The front of a small rover's body needs a closing plate that keeps the two side walls parallel and that a pupil can push on from ahead, without glue. Heights are from the ground and widths from the mid-plane: each wall ends in a tab 3 mm thick, 11.4 mm high and 3 mm long, centred at ±23 mm and 30 mm up; the deck's underside is at 50 mm, and against it lies a mast base 22 mm wide and 2 mm thick that crosses the plate's plane at the middle. The front tyres' inner faces are at ±33.5 mm, the body must clear things 4 mm high, and the plate carries no load but the grip of the tabs. Yearly need: 50,000.

With no load but the tabs' squeeze, 3 mm faced foam is enough. A steel-rule die cuts outline, slots and notch together, and the printed film gives the front its face.

The plate is 57 mm wide. That leaves 4 mm of board outside each slot to take the squeeze, and 5 mm to the tyres on each side. It is 40.5 mm high, from the deck's underside down to 9.5 mm above the ground, well clear of a 4 mm obstacle.

Each slot is 3 × 11 mm. The 11.4 mm tab is 0.4 mm too long for it, so no gap opens with 0.2 mm of error on both pieces.

A notch 24.4 mm wide and 2 mm deep in the top edge takes the mast's base, with 1.2 mm to spare at each side. The outer corners are rounded, 1.5 mm below and 3 mm above.

The model, in FreeCAD:

```python
"""Front plate, drawn flat: x is the width from the mid-plane, y the height above the ground."""

import FreeCAD as App
import Part
from FreeCAD import Vector

BOARD = 3.0
TAB = 11.0
TAB_LEAD = 0.6  # the notch's corner radius; the mast's base has twice this to spare at each side
BODY_Z, DECK_Z = 9.5, 50.0  # undersides of the walls and of the deck
WALL_Y = 21.5  # inner face
END_W, END_R = 57.0, (1.5, 3.0)
END_TAB_Z = 30.0
BASE_L = 22.0
BASE_T = 2.0


def corner_edges(shape, y):
    """The edges through the board's thickness at height y."""
    return [e for e in shape.Edges
            if abs(e.CenterOfMass.z - BOARD / 2) < 1e-4 and abs(e.CenterOfMass.y - y) < 1e-4]


def end_plate():
    """The plate, with the slots for the walls' tabs."""
    plate = Part.makeBox(END_W, DECK_Z - BODY_Z, BOARD, Vector(-END_W / 2, BODY_Z, 0))
    for y, radius in zip((BODY_Z, DECK_Z), END_R):
        plate = plate.makeFillet(radius, corner_edges(plate, y))
    for side in (-1, 1):
        x = side * (WALL_Y + BOARD / 2)
        plate = plate.cut(Part.makeBox(BOARD, TAB, BOARD, Vector(x - BOARD / 2, END_TAB_Z - TAB / 2, 0)))
    return plate


notch_w = BASE_L + 4 * TAB_LEAD
notch = Part.makeBox(notch_w, 2 * BASE_T, BOARD, Vector(-notch_w / 2, DECK_Z - BASE_T, 0))
notch = notch.makeFillet(TAB_LEAD, corner_edges(notch, DECK_Z - BASE_T))

result = end_plate().cut(notch)  # the front mast's base lies in this notch
Part.show(result)
```
